A small motor steers a toy car through a pinion. This part takes the pinion's motion to both front wheels, and a spring brings it back to the middle.

Datum: front axle x = 0, forward positive; centreline y = 0; heights z from the floor; mm.
- Pinion: 10 teeth, module 0.5, 20°, profile shifted out by 0.5 module; axis along x at y = 0, z = 60; teeth from x = 5.6 to 12.6.
- The housing guides the part between z = 52.4 and 55.75, and through side openings from x = 7.75 to 14.25.
- The housing's side walls, inside faces at y = ±18.2, are to stop it at 5.6 travel each way, ahead of x = 14.
- Each wheel's steering peg, 5.5 thick, stands at (-14, ±63) and swings about (0, ±66) by up to 25°.
- Spring: 7 across, 20 long as fitted, along y at x = 19.5, z = 54, between housing seats at y = ±10.
- Forces: 8.4 N from the pinion, 5 N from the spring.
- 50,000 a year.

Rack, tie rod, end stops and spring seat can all be one flat piece, and at these forces a moulding does it. I choose acetal, which slides well in its guides and on the pegs. The pinion mesh wants grease.

The body is 3 mm thick, which leaves 0.35 mm of play in height. Eleven teeth on top span 15.7 mm between the outer ones, against 11.3 mm of total travel.

The arms leave the housing ahead of the axle, then bend back to the pegs behind it. Each peg swings in an arc while the rack moves straight, so its hole is a slot 5.7 mm wide, with 2.9 mm between its end centres.

The spring lies in a window exactly 20 mm long. Whichever way the rack moves, one end of the window compresses the spring against the opposite housing seat. One spring therefore centres it from both sides.

Shoulders at y = ±12.6 meet the housing walls after 5.6 mm. All openings run straight through, so the mould needs no slide.

The part in CadQuery (millimetres):

```python
"""Steering rack."""

import math
import cadquery as cq

WALL = 1.8
EYE_BORE = 5.7
KINGPIN_Y, STEER_ARM, STEER_ARM_IN, STEER_LOCK = 66, 14, 3, 25  # the steering arms point inward, so that the inner wheel turns further
FOOT = (-23, 60)  # x, z; only the height is used here, for the pinion's axis

FINE_MODULE = 0.5
BACKLASH = 0.12
RACK_PINION = 10
SHIFT = 0.5
STEER_GEAR = (0, FOOT[1])

NOSE_HALF = 20
RACK_Z, RACK_THICK, RACK_X, RACK_TEETH = 52.5, 3, (8, 14), 11
LOCK = math.radians(STEER_LOCK)
RACK_TRAVEL = STEER_ARM * math.sin(LOCK) - STEER_ARM_IN * (1 - math.cos(LOCK))
CENTRING = dict(outer=7, fitted=20, x=19.5)


def make_steering_rack():
    (rear, front), top, pitch = RACK_X, RACK_Z + RACK_THICK, math.pi * FINE_MODULE
    line = STEER_GEAR[1] - FINE_MODULE * (RACK_PINION / 2 + SHIFT)
    stop = NOSE_HALF - WALL + 0.05 - RACK_TRAVEL
    root, tip, tie_y = line - 1.25 * FINE_MODULE, line + FINE_MODULE, KINGPIN_Y - STEER_ARM_IN
    # how far back and forward a knuckle's peg swings
    slot = (-math.hypot(STEER_ARM, STEER_ARM_IN), -STEER_ARM * math.cos(LOCK) + STEER_ARM_IN * math.sin(LOCK))
    base = cq.Plane(origin=(0, 0, RACK_Z))

    # the flat plate, with its tie arms
    half_plan = [
        (25, stop), (front, stop), (front, 32), (2, 48), (-6.8, 56), (-6.8, tie_y + 5.3),
        (-19.6, tie_y + 5.3), (-19.6, 55), (-5, 48), (-5, 44), (rear, 27),
    ]
    plan = half_plan + [(x, -y) for x, y in reversed(half_plan)]
    bends = [(2, 48), (-6.8, 56), (-19.6, 55)]
    rack = (
        cq.Workplane(base)
        .polyline(plan).close()
        .extrude(RACK_THICK)
        .edges("|Z")
        .filter(lambda e: any(math.dist((e.Center().x, abs(e.Center().y)), bend) < 0.01 for bend in bends))
        .fillet(4)
        .edges("|Z").edges(">Y or <Y")
        .fillet(5)
    )

    # the teeth
    def flank(z):
        return pitch / 4 - BACKLASH * FINE_MODULE / 2 + (line - z) * math.tan(math.radians(20))

    comb = [
        ((k - RACK_TEETH // 2) * pitch + way * flank(z), z)
        for k in range(RACK_TEETH)
        for way, z in ((-1, root), (-1, tip), (1, tip), (1, root))
    ]
    teeth = (
        cq.Workplane("YZ", origin=(rear + 0.4, 0, 0))
        .polyline([(comb[0][0] - 0.4, top), *comb[1:-1], (comb[-1][0] + 0.4, top)]).close()
        .extrude(front - 1.6 - (rear + 0.4))
    )
    rack = rack.union(teeth)

    # the window for the centring spring
    window = (
        cq.Workplane(base)
        .center(CENTRING["x"], 0)
        .rect(CENTRING["outer"] + 0.4, CENTRING["fitted"])
        .extrude(RACK_THICK)
    )

    # the slots for the knuckles' pegs
    slots = (
        cq.Workplane(base)
        .pushPoints([(sum(slot) / 2, -tie_y), (sum(slot) / 2, tie_y)])
        .slot2D(slot[1] - slot[0] + EYE_BORE, EYE_BORE)
        .extrude(RACK_THICK)
    )
    return rack.cut(window).cut(slots)


result = make_steering_rack()
```
